A dead firefighting robot of 150 kg must be towed, lashed down or lifted by slings from four points, two at each end, and this part is one such point. It stands out from a 3 mm mild steel end wall, its middle 19 mm in from the inner face of the hull's side, and takes a shackle with a pin of up to 20 mm; its load is 3 kN, the whole weight on one point with a jerk factor of two, in any direction including sideways. It lives outdoors in water and mud, and 240 are needed a year.

A plain upright plate does this job, laser cut from 8 mm S235 so that it welds straight to the wall, then tumbled to take off the sharp edges before coating.

The eye is 24 mm, which lets a 20 mm pin swing freely. Its centre stands 26 mm off the wall to leave room for the shackle's ends. A rim of 10 mm surrounds it, so a straight 3 kN pull puts 3,000 / (2 x 10 x 8) = 19 MPa beside the eye.

Sideways pull is the harder case. The plate widens to 70 mm at the wall, where the bending stress is 3,000 x 26 / (70 x 8² / 6) = 104 MPa, under half the steel's yield. A 3 mm wall behind it is the weaker part under that pull, and it is too weak: even if it bends equally on both sides of the plate, it sees 3,000 x 26 / (2 x 70 x 3² / 6) = 371 MPa, far over its yield of 235 MPa. The designers of the hull's floor and rear wall are therefore asked for end walls 6 mm thick, which leaves 3,000 x 26 / (70 x 6² / 6) = 186 MPa even if one side takes all the bending. The front wall, otherwise bent up from the floor's 3 mm sheet, becomes a plate of its own, welded to floor and sides, and the M6 screws through the rear wall grow from 12 to 16 mm. Both walls grow inward, so the lugs keep their places, but what lies against their inner faces moves in by 3 mm: the water inlet's feed pipe and the side sills under the nose cover become that much shorter. Together the walls add about 4 kg, which has to stay within the robot's 150 kg. The sideways load still has to be tested on that wall. The model below has only the lug, which is fit for the sideways pull on a 6 mm wall only.

CAD program (build123d, mm):

```python
"""Tow lug. Takes a shackle, for towing, lashing or a sling; it stands on x = 0, the outer face of a 6 mm end wall."""

import math
from build123d import *

def toward(start, length, degrees):
    return (start[0] + length * math.cos(math.radians(degrees)), start[1] + length * math.sin(math.radians(degrees)))


TOW_T, TOW_BASE, TOW_REACH, TOW_EYE, TOW_RIM = 8, 70, 26, 24, 10


def tangents(circles):
    """For circles in anticlockwise order: the directions in which a band round them meets and leaves each. One of negative radius presses from outside."""
    leaves = [math.degrees(math.atan2(b[1] - a[1], b[0] - a[0]) - math.acos((r - q) / math.dist(a, b)))
              for (a, r), (b, q) in zip(circles, circles[1:] + circles[:1])]
    return [(on, on + (off - on) % math.copysign(360, r)) for on, off, (_, r) in zip(leaves[-1:] + leaves, leaves, circles)]


def band(circles, grow=0):
    """The face inside a band that is stretched round circles."""
    arcs = [[toward(at, r + grow, a) for a in (on, (on + off) / 2, off)] for (at, r), (on, off) in zip(circles, tangents(circles))]
    with BuildSketch(mode=Mode.PRIVATE) as sketch:
        with BuildLine():
            for arc, following in zip(arcs, arcs[1:] + arcs[:1]):
                ThreePointArc(*arc)
                Line(arc[2], following[0])
        make_face()
    return sketch.sketch


def discs(points, d):
    with BuildSketch(mode=Mode.PRIVATE) as sketch:
        with Locations(*[p[:2] for p in points]):
            Circle(d / 2)
    return sketch.sketch


rim = TOW_EYE / 2 + TOW_RIM
with BuildPart() as lug:
    with BuildSketch():
        add(band([((0, 0), TOW_BASE / 2), ((TOW_REACH, 0), rim)]))
        Rectangle(TOW_BASE, TOW_BASE, align=(Align.MIN, Align.CENTER), mode=Mode.INTERSECT)
        add(discs([(TOW_REACH, 0)], TOW_EYE), mode=Mode.SUBTRACT)
    extrude(amount=TOW_T / 2, both=True)

result = lug.part
```
